Job: turn a hobby servo's rotation into the stroke of a push rod, through ±45°.

Servo side, measured from the face of its 13 mm collar:
- Spline with 25 teeth, 5.9 mm across, ending 3.8 mm above the collar. The shaft below it has no shoulder.
- An M3 × 6 screw goes into the shaft's end.
- The crank must not rub on the collar.

Rod side:
- A ball joint with an M3 stud, 6 mm long, parallel to the shaft and 30 mm from it. The ball's centre stands 9 mm beyond the stud's seat.
- A nut 1.5 mm thick locks the stud from behind.
- Radii of 10 and 20 mm must also be possible, for shorter strokes.

Load: 1 N m at stall, which is 33 N at the ball across the arm, with 65 N along it at the bottom of the stroke. Sixty a year, used indoors.

The spline's teeth are only 0.3 mm high, and the stud needs a firm thread in a thin arm. Both call for metal, so the crank is milled from 6061 bar and anodised.

With no shoulder on the shaft, the socket's floor seats on the spline's end. A depth of 3.3 mm leaves the boss 0.5 mm clear of the collar. An undercut of 6.2 × 0.6 mm at the floor lets the broach run out. The 2.3 mm of full teeth carry 1 N m at about 25 MPa. The 2.7 mm floor leaves the screw 3.3 mm of thread.

The arm is 3.5 mm thick and tapers from 13.5 to 8 mm. At the 20 mm hole the load along the arm, 10.8 mm off its middle, bends it with 65 × 10.8 / 14 ≈ 50 MPa. The 2.5 mm boss lifts it, so the lock nut and stud end fit behind it without passing the boss's face. Three M3 holes give the three radii.

The part in build123d (millimetres):

```python
"""Crank. The boss faces the servo at z = 0, and the socket's floor seats on the end of the spline; the arm points along x."""

import math
from build123d import *

M3 = 3
M3_CLOSE = 3.2
LEAD_IN = 0.4
SPLINE_D = 5.9
SPLINE_ROOT = 5.3
SPLINE_TEETH = 25
SPLINE_L = 3.3
CRANK_R, CRANK_HOLE_PITCH = 30, 10
HUB_D, TIP_D, BOSS_D, BOSS_H, ARM_T = 13.5, 8, 12, 2.5, 3.5
CRANK_H = BOSS_H + ARM_T
ARM_HOLES = [(x, 0) for x in range(CRANK_HOLE_PITCH, CRANK_R + 1, CRANK_HOLE_PITCH)]
SPLINE_PLAY, SOCKET_PILOT = 0.03, 5.4
SOCKET_RELIEF_D, SOCKET_RELIEF_W = 6.2, 0.6  # undercut at the socket's floor, in which the broach runs out
ON_FLOOR = (Align.CENTER, Align.CENTER, Align.MIN)
HANGING = (Align.CENTER, Align.CENTER, Align.MAX)


def spline_points(play=0):
    """Tips and roots of the 25-tooth servo spline."""
    step = math.pi / SPLINE_TEETH
    radii = [(SPLINE_D + play) / 2, (SPLINE_ROOT + play) / 2] * SPLINE_TEETH
    return [(r * math.cos(k * step), r * math.sin(k * step)) for k, r in enumerate(radii)]


taper = math.asin((HUB_D - TIP_D) / 2 / CRANK_R)
hub = (HUB_D / 2 * math.sin(taper), HUB_D / 2 * math.cos(taper))
tip = (CRANK_R + TIP_D / 2 * math.sin(taper), TIP_D / 2 * math.cos(taper))
with BuildPart() as crank:
    with BuildSketch(Plane.XY.offset(BOSS_H)):
        with BuildLine():
            ThreePointArc(hub, (-HUB_D / 2, 0), (hub[0], -hub[1]))
            Line((hub[0], -hub[1]), (tip[0], -tip[1]))
            ThreePointArc((tip[0], -tip[1]), (CRANK_R + TIP_D / 2, 0), tip)
            Line(tip, hub)
        make_face()
    extrude(amount=ARM_T)
    Cylinder(BOSS_D / 2, BOSS_H, align=ON_FLOOR)
    with BuildSketch():  # socket for the 25T servo spline
        Polygon(*spline_points(SPLINE_PLAY), align=None)
    extrude(amount=SPLINE_L, mode=Mode.SUBTRACT)
    Cylinder(SOCKET_PILOT / 2, SPLINE_L, align=ON_FLOOR, mode=Mode.SUBTRACT)
    with Locations((0, 0, SPLINE_L)):
        Cylinder(SOCKET_RELIEF_D / 2, SOCKET_RELIEF_W, align=HANGING, mode=Mode.SUBTRACT)
    Cone(SOCKET_PILOT / 2 + LEAD_IN, SOCKET_PILOT / 2 - LEAD_IN, 2 * LEAD_IN, align=ON_FLOOR, mode=Mode.SUBTRACT)
    Cylinder(M3_CLOSE / 2, CRANK_H, align=ON_FLOOR, mode=Mode.SUBTRACT)
    with Locations(*ARM_HOLES):
        Hole(M3 / 2)

result = crank.part
```
